The rod of a robot's balancing strut slides in and out of a closed can with every bag. It needs a long, greased guide in the can's end plate.

Datum: the plate's outer face, Z = 0, with +Z into the can.

- Plate: bore of 64 mm, 49 mm long.
- Rod: 40 mm, chromed, stroke 325 mm, side load up to 1.3 kN.
- Two bronze bushes, 50.08 mm outside and 40 long, each with a grease groove 4 mm wide along its whole bore. Their running play of about 0.1 mm must survive assembly.
- Rod wiper: 52 mm outside, 7 mm wide, at the outer end.
- Inside the can, a spring of 134 mm inside diameter surrounds the guide, and a moving disc comes down to Z = 339 mm.
- Outside, the rod's eye comes up to Z = -22 mm.
- Grease must be renewable from outside, with an M6 nipple.
- Yearly need: 600.

A rod guided over a short length would tilt and wear its bushes at the edges, so I use most of the room. The tube is 320 mm long, from Z = -18 to 302 mm, with the bushes' middles 210 mm apart.

It is pressed into the plate over 37 mm, at 64.1 mm, against a 70 mm collar. A press fit squeezes the bore beneath it, so the lower bush starts 15 mm beyond the fit and keeps its play. Past the fit the outside drops to 61 mm, which slides freely through the plate.

Between the bushes the bore is 44 mm, leaving 2 mm round the rod as a grease store. The collar holds the wiper and takes the nipple, which feeds the space behind it and, through the lower bush's groove, the store. If one bush took all 1.3 kN, it would see 0.8 MPa.

The part is turned from C45 tube.

The part in CadQuery (millimetres):

```python
"""Guide tube."""

import cadquery as cq

LEAD_IN = 1  # the chamfer of most turned edges
PRESS = 0.0016  # the interference of a pressed piece for each mm of its diameter
PITCH = {6: 1}  # ISO 261
CAN_END = 19
CAN_SPIGOT = 6
SPRING_STEP = 12
GUIDE_D, GUIDE_BORE, GUIDE_LENGTH, GUIDE_NOSE = 64, 44, 320, 18  # holds a bush at each end, and grease between them
BUSH_D = 50
BUSH_LENGTH = 40
WIPER_D = 52
WIPER = 7
GREASE_GAP = 6
BUSH_CLEAR = 15  # the lower bush lies this far beyond the tube's fit in the foot


def pressed(d):
    return round(PRESS * d, 2)


GUIDE_SEAT, GUIDE_TOP = CAN_END + CAN_SPIGOT + SPRING_STEP, GUIDE_LENGTH - GUIDE_NOSE
BUSH_LEVELS = (GUIDE_SEAT + BUSH_CLEAR, GUIDE_TOP - BUSH_LENGTH)

edge = 0.5  # the chamfer of the bores
nose_r = GUIDE_D / 2 + 3
seat_r = (GUIDE_D + pressed(GUIDE_D)) / 2
tube_r = (GUIDE_D - 3) / 2
wiper_r, bush_r, bore_r = WIPER_D / 2, BUSH_D / 2, GUIDE_BORE / 2

# corners (r, z)
outside = [
    (nose_r - LEAD_IN, -GUIDE_NOSE),
    (nose_r, -GUIDE_NOSE + LEAD_IN),
    (nose_r, -LEAD_IN),
    (nose_r - LEAD_IN, 0),
    (seat_r, 0),
    (seat_r, GUIDE_SEAT - LEAD_IN),
    (seat_r - LEAD_IN, GUIDE_SEAT),
    (tube_r, GUIDE_SEAT),
    (tube_r, GUIDE_TOP - LEAD_IN),
    (tube_r - LEAD_IN, GUIDE_TOP),
]
inside = [
    (wiper_r + edge, -GUIDE_NOSE),
    (wiper_r, -GUIDE_NOSE + edge),
    (wiper_r, BUSH_LEVELS[0]),
    (bush_r + edge, BUSH_LEVELS[0]),
    (bush_r, BUSH_LEVELS[0] + edge),
    (bush_r, BUSH_LEVELS[0] + BUSH_LENGTH),
    (bore_r + edge, BUSH_LEVELS[0] + BUSH_LENGTH),
    (bore_r, BUSH_LEVELS[0] + BUSH_LENGTH + edge),
    (bore_r, BUSH_LEVELS[1] - edge),
    (bore_r + edge, BUSH_LEVELS[1]),
    (bush_r, BUSH_LEVELS[1]),
    (bush_r, GUIDE_TOP - edge),
    (bush_r + edge, GUIDE_TOP),
]
tube = cq.Workplane("XZ").polyline(outside + inside[::-1]).close().revolve(360, (0, 0, 0), (0, 1, 0))

# the grease nipple's M6 thread, 8 deep, and its core hole into the bore
nipple = cq.Workplane("YZ", origin=(-nose_r - 0.5, 0, WIPER + GREASE_GAP / 2 - GUIDE_NOSE))
thread = nipple.circle(6 / 2).extrude(8 + 0.5)
core = nipple.circle((6 - PITCH[6]) / 2).extrude(11 + 0.5)

result = tube.cut(thread).cut(core)
```
